This part fixes a standard-size servo to a wrist saddle and carries the fixed half of a pivot behind it. We need 5 a year.

Measure from the servo's shaft axis and its bottom face. The case is 40.4 x 20 mm, its middle 10 mm from the shaft toward the tail. The ears' undersides are 27 mm up, with four M3 screws on 49 x 10 mm. The servo must drop in from the side away from the wrist.

On the shaft line, an M3 screw draws a pivot axle against a face 4.5 mm behind the bottom. The saddle seats 14.4 mm from the shaft axis, on four M3 screws in a 10 mm square, driven from the wrist's side. Their square centres 22 mm toward the tail and 13.5 mm up. The saddle must also fit turned by 90 degrees, and in other positions along the servo.

A yoke swings round the end away from the tail; stay within 25 mm of the shaft there. Torque is 0.54 N m, and 1.37 for an instant.

Two parallel faces and one square to them are wanted, at five a year, so I bend one channel from 1.52 mm aluminium 5052: a back for the pivot, a floor for the saddle and two posts for the ears. The side away from the wrist stays open for the servo.

The posts stand 41 mm apart round the 40.4 mm case and are 8.5 mm wide. At stall each takes 1.37 / 0.049 = 28 N, which bends its root with 28 x 3.1 / 3.3 mm3 = 26 MPa. The back stops short at both ends so that a socket reaches the ear nuts.

The floor has eight holes for clinch nuts, two rows of four at 10 mm. Any square of four takes the saddle, either way round. The floor clears the case by 2.9 mm, which houses the nuts and screw tips. Its far corner lies 23.8 mm from the shaft, inside the yoke's sweep. Pivot and ear holes are drilled after bending in one jig, because they set the shaft in line with the pivot.

The part in CadQuery (millimetres):

```python
"""Cradle. Channel round the base servo: a floor on the saddle, a back with the pivot, and two posts for the servo's ears."""

import cadquery as cq

CLEAR_M3 = 3.4
SHEET = 1.52                                    # each bend's inner radius is the sheet's thickness
YOKE_GAP = 52
BASE_MID = 10
EAR_Z = 27
EYELET_BORE = 3.2
EAR_HOLES = [(BASE_MID + x, y) for x in (-24.5, 24.5) for y in (-5, 5)]  # 49 x 10, the standard servo's pattern
DISC_TOP = 45.5
CRADLE_L, CRADLE_FLOOR, CRADLE_TOP, CRADLE_BACK = 58, 14.4, 10, 3
CRADLE_R, WINDOW_R = 2, 1
CRADLE_GAP = 41                                 # between the two ear posts
BACK_START, BACK_END = -9, 27                   # the back stops short at both ends, so that a socket reaches the ear nuts
CLINCH_HOLE = 4.2
BASE_X = DISC_TOP - YOKE_GAP / 2                # from the yoke's middle to the servo's bottom, along the shaft
STRAP_X = 6
STRAP_Z = 22                                    # toward the servo's tail, which leaves the yoke its 180 degrees
SADDLE_PITCH = 10

BEND_RELIEF = 2 * SHEET + 0.8
CRADLE_WINDOW = EAR_Z - BEND_RELIEF             # the floor's edge between the ear posts
CRADLE_NOTCH = BEND_RELIEF - CRADLE_BACK - SHEET  # and beyond the back's ends
CRADLE_NUTS = [(STRAP_Z + (0.5 - k) * SADDLE_PITCH, BASE_X - STRAP_X + s * SADDLE_PITCH / 2) for k in range(4) for s in (-1, 1)]
CRADLE_SPARE = (17, 0)

back = -CRADLE_BACK - SHEET
cradle = (
    cq.Workplane("YZ", origin=(BASE_MID, 0, 0))
    .polyline([
        (CRADLE_TOP, EAR_Z),
        (-CRADLE_FLOOR, EAR_Z),
        (-CRADLE_FLOOR, back),
        (CRADLE_TOP, back),
        (CRADLE_TOP, back + SHEET),
        (-CRADLE_FLOOR + SHEET, back + SHEET),
        (-CRADLE_FLOOR + SHEET, EAR_Z - SHEET),
        (CRADLE_TOP, EAR_Z - SHEET),
    ])
    .close()
    .extrude(CRADLE_L / 2, both=True)
    .edges("|X").edges(">>Y[1]").fillet(SHEET)
    .edges("|X and <Y").fillet(2 * SHEET)
    .edges("|Z and >Y").fillet(CRADLE_R)
)

window = cq.Workplane("XY").box(CRADLE_GAP, 3 * CRADLE_FLOOR, EAR_Z).edges("|Y").fillet(WINDOW_R)
cradle = (
    cradle
    .cut(window.translate((BASE_MID, 0, CRADLE_WINDOW + EAR_Z / 2)))
    .cut(window.translate((BACK_START - CRADLE_GAP / 2, 0, CRADLE_NOTCH - EAR_Z / 2)))
    .cut(window.translate((BACK_END + CRADLE_GAP / 2, 0, CRADLE_NOTCH - EAR_Z / 2)))
)

ear_holes = (
    cq.Workplane("XY", origin=(0, 0, EAR_Z))
    .pushPoints(EAR_HOLES)
    .circle(EYELET_BORE / 2)
    .extrude(-SHEET)
)
back_holes = (
    cq.Workplane("XY", origin=(0, 0, back))
    .circle(CLINCH_HOLE / 2)
    .pushPoints([CRADLE_SPARE])
    .circle(CLEAR_M3 / 2)
    .extrude(SHEET)
)
nut_holes = (
    cq.Workplane("XZ", origin=(0, -CRADLE_FLOOR, 0))
    .pushPoints(CRADLE_NUTS)
    .circle(CLINCH_HOLE / 2)
    .extrude(-SHEET)
)

result = cradle.cut(ear_holes).cut(back_holes).cut(nut_holes)
```
